The core of a laser welding head: it holds two scanner mirrors and a fold mirror in line, and carries the rest of the head.

Datum: beam exit axis (x = y = 0) and underside (z = 0).
- Beam enters downward at x 25, y 25 and runs level at z 38.
- Scanner 1: 22 mm body, axis along y through x 25, z 38; mirror 50 mm from its mounting face. Its head outside that face is 45 mm across, with a 0.5 mm chamfer, and takes M3 at z 21 and 55.
- Scanner 2 comes through the lid; mirror at x -43.3, y 25.
- Fold mirror: 25 mm cube centred on the exit axis at z 38, turned 30°.
- Lid on top at z 73: M4 at x -65 and 45, y -19 and 45; 4 mm pins at x -67, y 20 and at x 49, y -6.
- Bracket at x 85: M6 at y ±15, z 16 and 44; 6 mm pins at z 11 and 65.
- Nose below: M4 at x -13 and 20, y ±21; 4 mm pins at x 3, y ±20. Two 2.5 mm leads run down through the block to the switches of its drawers.
- Gas valve below: M4 at x 64, y ±12.
- Status display, 62 x 46 mm, glued on at x -92, centred on y 0, z 34; its 4 mm lead comes down from the shroud.
- Shroud tube round the top: inside x -85.5 to 69.5, y ±52.5. M4 through its wall at x -85.5: y ±43, z 80; through that at y 52.5: x -79.25 and 63.25, z 88.
- Carries a 10 kg head; dust-tight. 200 a year.

Mirror alignment must survive robot motion, so the seats for scanner 1 and the fold mirror are cut in one solid block of 6061-T6, milled on six sides and anodised.

A chamber 98 x 59 mm, 45 deep, holds the mirrors. Its floor stays 28 mm thick, which leaves depth for the nose's threads from below. The fold mirror's cube stands in a square nest 2.5 mm deep with 0.05 play, turned 30°, with relieved corners so that the cube seats fully. An 18 mm hole lets the beam out.

Scanner 1 needs its mounting face 50 mm from the beam at y 25, which is y -25. One corner of the block is therefore cut back to that plane. The scanner's bore has a recess for an O-ring at its mouth. Its upper M3 hole runs through the 6 mm wall into the chamber, so that screw goes in with thread-locker, which keeps the dust out.

The cut's inner corner has a radius of 8 mm, so that scanner 1 sits flat. Its head reaches x 2.5, and the flat begins at x 2, clear of the head. With a radius of 10 mm the flat would begin only at x 4, and the corner would lift the head's rim by about 0.05 mm.

Two upstands, 22 mm high, rise inside the shroud and take its screws on two adjoining walls. The other two walls have clearance, because a drawn tube varies. Small bores take leads. One side also has a slit 5 mm wide and 4 deep.

The part in FreeCAD (millimetres):

```python
"""Optics block. Its underside, the brief's z = 0, lies at z = 272 here; x and y are the brief's."""

import math
import FreeCAD as App
import Part
from FreeCAD import Vector

X, Y, Z = Vector(1, 0, 0), Vector(0, 1, 0), Vector(0, 0, 1)
PITCH = {3: 0.5, 4: 0.7, 5: 0.8, 6: 1, 8: 1.25, 10: 1.5, 12: 1.75, 16: 2, 18.5: 0.5, 20: 1, 24: 1}  # over M16 they are fine threads
LEAD = 0.8  # lead-in chamfer of the upstands' tops
TIGHT = 0.02  # of dowels
FINE_GROOVE = 2
FINE_DEEP = 1.1
DOWEL = (6, 16)
SMALL_DOWEL = (4, 10)


def drilled(spots, way, d, depth):
    return [Part.makeCylinder(d / 2, depth, Vector(p), way) for p in spots]


def tapped(spots, way, m, depth):
    """Threads are plain, at the major diameter."""
    return drilled(spots, way, m, depth) + drilled(spots, way, tap_drill(m), depth + 2.5 * PITCH[m])


def reamed(spots, way, d, depth):
    return drilled(spots, way, d, depth) + drilled(spots, way, ream_drill(d), depth + 0.5)


def dowel_holes(spots, way, size, tight=0):
    return reamed(spots, way, size[0] - tight, size[1] / 2 + 1)


def sealed(spots, way, d, depth):
    """Reamed holes with a recess at the mouth for a fine O-ring."""
    return reamed(spots, way, d, depth) + drilled(spots, way, d + 2 * FINE_GROOVE, FINE_DEEP)


def outline(points, z):
    """A face at height z from square corners (x, y, radius)."""
    corners = [Vector(x, y, z) for x, y, _ in points]
    arcs = []
    for a, b, c, p in zip(corners[-1:] + corners, corners, corners[1:] + corners[:1], points):
        back, on = (a - b).normalize(), (c - b).normalize()
        middle = b + (back + on) * (p[2] * (1 - math.sqrt(0.5)))
        arcs.append((b + back * p[2], middle, b + on * p[2]))
    edges = []
    for arc, following in zip(arcs, arcs[1:] + arcs[:1]):
        edges.append(Part.Arc(*arc).toShape())
        edges.append(Part.LineSegment(arc[2], following[0]).toShape())
    return Part.Face(Part.Wire(edges))


def oblong(u0, u1, v0, v1, radius):
    return [(u, v, radius) for u, v in ((u0, v0), (u1, v0), (u1, v1), (u0, v1))]


def tap_drill(m):
    return round(m - PITCH[m] + 0.01, 1)


def ream_drill(d):
    return round(d - (0.2 if d <= 13 else 0.5), 1)


CORNERS = [(1, 1), (-1, 1), (-1, -1), (1, -1)]
BLOCK_X, BLOCK_HALF, BLOCK_Z, BLOCK_STEP = (-92, 85), 52.5, (272, 345), (-6, -25)
BEAM_Z, FIBRE_AT, BEAM_TURN = 310, (25, 25), 30
BLOCK_SHAPE = [(BLOCK_X[0], -BLOCK_HALF, 1), (BLOCK_STEP[0], -BLOCK_HALF, 1), (*BLOCK_STEP, 8), (BLOCK_X[1], BLOCK_STEP[1], 1), (BLOCK_X[1], BLOCK_HALF, 1),
               (BLOCK_X[0], BLOCK_HALF, 1)]  # the step's inner radius of 8 stays clear of scanner 1's head
CHAMBER, CHAMBER_FLOOR = oblong(-58, 40, -19, 40, 10), 300
CUBE, NEST_PLAY, NEST_RELIEF = 25, 0.05, 8  # the fold mirror's mount, and its nest in the chamber's floor
NEST = App.Placement(Vector(0, 0, BEAM_Z - CUBE / 2), App.Rotation(Z, -BEAM_TURN))
NEST_CORNERS = drilled([NEST.multVec(Vector(a * (CUBE / 2 - 2), b * (CUBE / 2 - 2), CHAMBER_FLOOR - NEST.Base.z)) for a, b in CORNERS],
                       -Z, NEST_RELIEF, 3)
SHROUD_X = (-88, 72)
SHROUD_HALF = 55
SHROUD_WALL = 2.5
SHROUD_PLAY, SHROUD_SIDE = 1, SHROUD_HALF - SHROUD_WALL
UPSTANDS = [oblong(SHROUD_X[0] + SHROUD_WALL, -73, -48, SHROUD_SIDE, 2), oblong(58, SHROUD_X[1] - SHROUD_WALL - SHROUD_PLAY, -20, SHROUD_SIDE, 2)]
UPSTAND_H = 22
BRACKET_THREADS = tapped([(BLOCK_X[1], y, z) for y in (-15, 15) for z in (288, 316)], -X, 6, 14)
BLOCK_DOWELS = dowel_holes([(BLOCK_X[1], 0, z) for z in (283, 337)], -X, DOWEL, TIGHT)
GALVO_D = 22
GALVO_BODY = 15
GALVO_REACH = 50
GALVO = Vector(FIBRE_AT[0], FIBRE_AT[1] - GALVO_REACH, BEAM_Z)
GALVO_SPOTS = [GALVO + Z * h for h in (-17, 17)]
GALVO_SEAT = sealed([GALVO], Y, GALVO_D, GALVO_BODY + 1)
GALVO_THREADS = tapped(GALVO_SPOTS, Y, 3, 7)
LID_PINS = dowel_holes([(x, y, BLOCK_Z[1]) for x, y in ((-67, 20), (49, -6))], -Z, SMALL_DOWEL, TIGHT)
CHAMBER_THREADS = tapped([(x, y, BLOCK_Z[1]) for x in (-65, 45) for y in (-19, 45)], -Z, 4, 11)
NOSE_THREADS = tapped([(x, y, BLOCK_Z[0]) for x in (-13, 20) for y in (-21, 21)], Z, 4, 12)
NOSE_PINS = dowel_holes([(3, y, BLOCK_Z[0]) for y in (-20, 20)], Z, SMALL_DOWEL, TIGHT)
VALVE_THREADS = tapped([(64, y, BLOCK_Z[0]) for y in (-12, 12)], Z, 4, 8)
SHROUD_THREADS = (tapped([(SHROUD_X[0] + SHROUD_WALL, y, BLOCK_Z[1] + 7) for y in (-43, 43)], X, 4, 8)
                  + tapped([((shape[0][0] + shape[1][0]) / 2, SHROUD_SIDE, BLOCK_Z[1] + 15) for shape in UPSTANDS], -Y, 4, 8))
BEAM_EXIT = drilled([(0, 0, BLOCK_Z[0])], Z, 18, CHAMBER_FLOOR - BLOCK_Z[0])
DISPLAY_Z = 306
DISPLAY_POCKET = drilled([(BLOCK_X[0], 0, DISPLAY_Z + 4)], X, 22, 17)
BLOCK_CABLE_HOLES = (drilled([(-79.5, 0, BLOCK_Z[1] + UPSTAND_H)], -Z, 6, UPSTAND_H + 28)
                     + drilled([(54, 26, BLOCK_Z[1])], -Z, 7, BLOCK_Z[1] - BLOCK_Z[0]))  # for the display and the drawers' switches
BLOCK_SLIT = (-39, 5, 301, 4)  # x, width, lower end, depth
BLOCK_HOLES = (BRACKET_THREADS + BLOCK_DOWELS + GALVO_SEAT + GALVO_THREADS + NEST_CORNERS + CHAMBER_THREADS + NOSE_THREADS + NOSE_PINS + VALVE_THREADS
               + SHROUD_THREADS + BEAM_EXIT + DISPLAY_POCKET + BLOCK_CABLE_HOLES + LID_PINS)

optics = outline(BLOCK_SHAPE, BLOCK_Z[0]).extrude(Z * (BLOCK_Z[1] - BLOCK_Z[0]))
optics = optics.multiFuse([outline(shape, BLOCK_Z[1]).extrude(Z * UPSTAND_H) for shape in UPSTANDS]).removeSplitter()
top = BLOCK_Z[1] + UPSTAND_H
optics = optics.makeChamfer(LEAD, [e for e in optics.Edges if e.CenterOfMass.z > top - 0.01])

optics = optics.cut(outline(CHAMBER, CHAMBER_FLOOR).extrude(Z * (BLOCK_Z[1] - CHAMBER_FLOOR)))
side = CUBE + NEST_PLAY
nest = Part.makeBox(side, side, CUBE, Vector(-side / 2, -side / 2, 0))
optics = optics.cut(nest.transformed(NEST.toMatrix()))

x, width, low, depth = BLOCK_SLIT
a = Vector(x - width / 2, -BLOCK_HALF, BLOCK_Z[1])
b = Vector(x - width / 2, -BLOCK_HALF, low + width / 2)
c = Vector(x + width / 2, -BLOCK_HALF, low + width / 2)
d = Vector(x + width / 2, -BLOCK_HALF, BLOCK_Z[1])
slit = Part.Wire([
    Part.LineSegment(a, b).toShape(),
    Part.Arc(b, Vector(x, -BLOCK_HALF, low), c).toShape(),
    Part.LineSegment(c, d).toShape(),
    Part.LineSegment(d, a).toShape(),
])
optics = optics.cut(Part.Face(slit).extrude(Y * depth))

for hole in BLOCK_HOLES:
    optics = optics.cut(hole)

result = optics.removeSplitter()
Part.show(result)
```
